Power, signals and air for a palletizing robot enter behind its cast base, through this enclosure. Datum: the middle of its open side, x along, y down, z away from the base.

- Base: flat face, about x ±260, y ±82; M6 screws at (±246, ±48), with a flat gasket between.
- Front: three sockets at x 50, 115 and 180, y 0, each with a 35 x 86 opening and M4 screws at (±16, ±51.5) about it. Those at 115 and 180 carry 400 V.
- Front: air fitting, 22.5 hole at (-130, -30); signal socket, 16.5 at (-180, 30); covered opening 60 x 80 at (-35, 0), M4 at y ±52.
- Top: regulator, 22.5 hole at x -35; battery case 188 x 76 at x 125, M4 at ±86 along x, 12 hole for its lead; covered 60 hole at x -155, M4 at ±52 along x.
- Keeps cement dust out; carries the pull of three 20 mm cables.
- 400 a year.

The box has to seal on one flat face and carry fittings on two sides. I fold it from 2 mm DC01 sheet: every opening is laser-cut in the flat, and a change of connector needs no new tool.

The body is 460 x 160 and 110 deep. The sockets' flanges are 113 high and fit the front with room to spare. On top, the battery case is 76 wide; centred 55 from the base, it leaves 17 on each side. The other top fittings share that line to within 1 mm.

Flanges 30 wide stand only at the two ends, where the four screws are. Along top and bottom the walls' own edges press on the gasket. The walls lap at the corners and are welded shut, because open corners would let dust in. Welds and cut edges are brushed, and the box is powder coated.

Coat and gasket part the box from the base, and the screws alone are no sure bond, so a loose 400 V core could make it live. An M6 weld stud, 16 long, therefore stands inside the bottom wall, at x 0 and 55 from the base, with a 4 mm2 lead to the sockets' earth. It is welded on in the flat, where the gun has room, and needs no hole that would let dust in. The stud and the sheet round its foot are masked from the powder, so that the lead's lug sits on bare steel.

The part in FreeCAD (millimetres):

```python
"""Connector box."""

import math
import FreeCAD as App
import Part
from FreeCAD import Vector

CLEAR = {3: 3.4, 4: 4.5, 5: 5.5, 6: 6.6, 8: 9, 10: 11, 12: 13.5, 16: 17.5, 20: 22}
NY = App.Placement(Vector(0, 0, 0), App.Rotation(Vector(1, 0, 0), 90))  # x, y to X, Z
PX = App.Placement(Vector(0, 0, 0), App.Rotation(Vector(1, 1, 1), 120))  # x, y to Y, Z
SIGNAL_D = 16


def flipped(points):
    """The same points seen from the opposite side."""
    return [(u, -v, *rest) for u, v, *rest in points]


def both_sides(half):
    return half + flipped(half[::-1])


def oblong(u0, u1, v0, v1, radius):
    return [(u0, v0, radius), (u1, v0, radius), (u1, v1, radius), (u0, v1, radius)]


def outline(corners, z=0.0):
    """A closed wire of lines and arcs through square corners (x, y, radius)."""
    spots = [Vector(c[0], c[1], z) for c in corners]
    bends = []
    for k, spot in enumerate(spots):
        into = (spot - spots[k - 1]).normalize()
        out = (spots[(k + 1) % len(spots)] - spot).normalize()
        radius = corners[k][2] if corners[k][2:] else 0
        crown = spot + (out - into) * (radius * (1 - math.sqrt(0.5)))
        bends.append((radius, spot - into * radius, crown, spot + out * radius))
    edges = []
    for (radius, start, crown, end), following in zip(bends, bends[1:] + bends[:1]):
        if radius:
            edges.append(Part.Arc(start, crown, end).toShape())
        if (following[1] - end).Length > 1e-6:
            edges.append(Part.LineSegment(end, following[1]).toShape())
    return Part.Wire(edges)


def prism(corners, z0, z1):
    return Part.Face(outline(corners, z0)).extrude(Vector(0, 0, z1 - z0))


def rod(d, z0, z1, at=(0, 0)):
    return Part.makeCylinder(d / 2, z1 - z0, Vector(*at, z0))


BOX_Z = 93
BOX_BOLTS = [(y, BOX_Z + z) for y in (-246, 246) for z in (-48, 48)]
CORNER_GAP = 0.2


def channel(across, depth, t, radius, flange=0):
    """The section of a folded channel, open at 0, with or without flanges."""
    half = across / 2
    if flange:
        foot = [(half, t, radius), (half + flange, t), (half + flange, 0), (half - t, 0, radius + t)]
    else:
        foot = [(half, 0), (half - t, 0)]
    right = [(half, depth, radius + t), *foot, (half - t, depth - t, radius)]
    return right + [(-u, *rest) for u, *rest in right[::-1]]


SOCKETS, SOCKET_BOLTS = [(180, 0), (115, 0), (50, 0)], both_sides([(-16, 51.5), (16, 51.5)])  # size 16B
AIR_INLET, SIGNAL_INLET, BLANK_AT, BLANK_BOLTS = (-130, -30), (-180, 30), (-35, 0), [(0, -52), (0, 52)]
REGULATOR_AT, LID_AT, BATTERY_AT, BATTERY_BOLTS = (-35, 56), (-155, 55), (125, 55), [(-86, 0), (86, 0)]

t, length, width, depth, flange = 2, 460, 160, 110, 30
holes = [(y, BOX_Z - z, CLEAR[6]) for y, z in BOX_BOLTS]
holes += [(*AIR_INLET, 22.5), (*SIGNAL_INLET, SIGNAL_D + 0.5)]
holes += [(x + u, y + v, CLEAR[4]) for x, y in SOCKETS for u, v in SOCKET_BOLTS]
holes += [(BLANK_AT[0] + u, v, CLEAR[4]) for u, v in BLANK_BOLTS]
windows = [oblong(x - 17.5, x + 17.5, -43, 43, 3) for x, _ in SOCKETS]
windows += [oblong(BLANK_AT[0] - 30, BLANK_AT[0] + 30, -40, 40, 5)]
top_holes = [(*REGULATOR_AT, 22.5), (*BATTERY_AT, 12), (*LID_AT, 60)]
top_holes += [(BATTERY_AT[0] + u, BATTERY_AT[1], CLEAR[4]) for u, _ in BATTERY_BOLTS]
top_holes += [(LID_AT[0] + v, LID_AT[1], CLEAR[4]) for _, v in BLANK_BOLTS]
EARTH_STUD_AT, EARTH_STUD_D, EARTH_STUD_L = (0, 55), 6, 16  # welded inside the bottom wall, and kept free of coat

# the two folded channels, crossing in the top
flanged = channel(length, depth, t, t, flange)
reach = width / 2 - 2 * t
along = prism(flanged, -reach, reach).transformed(NY.toMatrix())
reach = length / 2 - 2 * t
across = prism(channel(width, depth, t, t), -reach, reach).transformed(PX.toMatrix())

# below the bends the walls run on to the corners
reach = width / 2 - t - CORNER_GAP
ends = prism(flanged, -reach, reach).transformed(NY.toMatrix())
ends = ends.common(Part.makeBox(2 * length, width, depth - 2 * t, Vector(-length, -width / 2, 0)))
sides = [Part.makeBox(length, t, depth - 2 * t, Vector(-length / 2, y, 0)) for y in (-width / 2, width / 2 - t)]
pan = along.multiFuse([across, *ends.Solids, *sides]).removeSplitter()

cutters = [rod(d, -1, depth + 1, (x, y)) for x, y, d in holes]
cutters += [prism(window, 0, depth + 1) for window in windows]
cutters += [rod(d, 0, width, (x, z)).transformed(NY.toMatrix()) for x, z, d in top_holes]
pan = pan.cut(cutters)

stud = rod(EARTH_STUD_D, t - width / 2, t - width / 2 + EARTH_STUD_L, EARTH_STUD_AT)
pan = pan.fuse(stud.transformed(NY.toMatrix())).removeSplitter()

result = pan
Part.show(result)
```
